- Job: the bearing on which the arm of a pneumatic welding clamp swings about its pivot pin.
- Pin: hardened and ground, 17.97 mm across.
- Arm: 27 mm thick, hardened steel, with a 20 mm ground bore right through. The sleeve stays fixed in it.
- On each side the arm runs 0.1 mm from a steel cheek.
- Motion: 105 degrees and back, about 1 s each way.
- Load, square to the pin: 9 kN at every clamping, 44 kN at the rated holding torque.
- The shut arm may not rock, so play on the pin must stay near 0.05 mm or less.
- Greased once, at assembly. Weld dust is about.
- 1,500 a year.

The load comes and goes in every cycle on a slow swing, which would wear out a thin soft lining. I use a plain hardened ring of 100Cr6, turned, through hardened and ground.

It is 25 mm long in the 27 mm arm. The 1 mm left at each end holds grease and keeps the ring off the cheeks. Less the edge chamfers, it bears on 18 x 24.4 mm: 21 MPa clamping and 100 MPa holding.

The outside is 20.03 mm, a 0.03 mm press in the arm. Pressing closes the bore a little, so I grind it to 18.02 mm and expect about 18.00 once it is in. That leaves 0.03 mm on the pin. The 1 mm wall is enough because the arm backs it all round. Chamfers of 0.3 mm lead the ring into the arm and the pin into the ring.

The part in build123d (millimetres):

```python
"""Pivot sleeve."""

from build123d import *

PRESS = 0.03
BUSH_EDGE = 0.3
BUSH_CLOSE = 0.02  # a hardened bush's bore is ground this much over size, and closes to size as it is pressed in
PIVOT_D = 18
SLEEVE_D, SLEEVE_L = 20, 25  # the arm's hardened bush; the room at its ends holds grease
UP = (Align.CENTER, Align.CENTER, Align.MIN)
outside = SLEEVE_D + PRESS
bore = PIVOT_D + BUSH_CLOSE
length = SLEEVE_L
edge = BUSH_EDGE

with BuildPart(mode=Mode.PRIVATE) as part:
    Cylinder(outside / 2, length, align=UP)
    if bore:
        Hole(bore / 2)
    if edge:
        chamfer(part.edges().filter_by(GeomType.CIRCLE), edge)

result = part.part
```
